- Joins the two feet of a stand under a floor-standing power supply. Two per unit, 4,000 a year.
- Datum: floor level, middle of the stand, front faces of the feet's legs; x right, y back, z up.
- Legs: flat faces at y 0, x 12.5 to 32.5 on both sides, with an M4 thread at x ±23.5, z 6. The screws are M4 x 6, and the nuts behind need at least 3 mm of them.
- Each foot also has a shelf that the case rests on, underside at z 16. From x 34.5 to 42.5 it has no leg below it and wants support.
- Loads: about 50 N pulling the feet apart when the tower is pushed; up to 160 N down on one side.
- It lies on office floors, and hands carry the stand by it.

A flat plate does all of this. It stands on edge on the floor, 16 mm high, so its upper edge meets the undersides of both shelves.

The length, 88 mm, follows from the unsupported strips: the plate has to reach under them on both sides. Its corners are cut by 3 mm, and 6.5 mm of edge still bears on each shelf, at 160 / (6.5 x 2) = 12 MPa.

The thickness is 2 mm, which leaves 4 mm of screw for the leg and its nut. Beside a 4.5 mm hole there remain 11.5 x 2 = 23 mm² of steel, so a pull of 50 N means about 2 MPa.

Laser-cut edges are sharp, and people grip this piece. It is tumbled first and then powder coated all over, edges included.

The part in FreeCAD (millimetres):

```python
"""Tie. Here y counts from the front edges of the feet, so the front faces of their legs, y 0 in the brief, lie at y 24."""

import FreeCAD as App
import Part
from FreeCAD import Vector

WIDTH = 88
LIFT = 18  # the stands hold the case this far above the floor
CLEAR_M4 = 4.5
FOOT_T = 2
FOOT_CHAMFER = 3
TIE_Y, TIE_SCREW_X, TIE_SCREW_Z = 22, 23.5, 6

TIE_SCREWS = [(x, TIE_SCREW_Z) for x in (-TIE_SCREW_X, TIE_SCREW_X)]

tie = Part.makeBox(WIDTH, FOOT_T, LIFT - FOOT_T, Vector(-WIDTH / 2, TIE_Y, 0))
corners = [e for e in tie.Edges if abs(e.tangentAt(e.FirstParameter).y) > 0.99]
tie = tie.makeChamfer(FOOT_CHAMFER, corners)

holes = [
    Part.makeCylinder(CLEAR_M4 / 2, FOOT_T + 2, Vector(x, TIE_Y - 1, z), Vector(0, 1, 0))
    for x, z in TIE_SCREWS
]
tie = tie.cut(holes)

result = tie
Part.show(result)
```
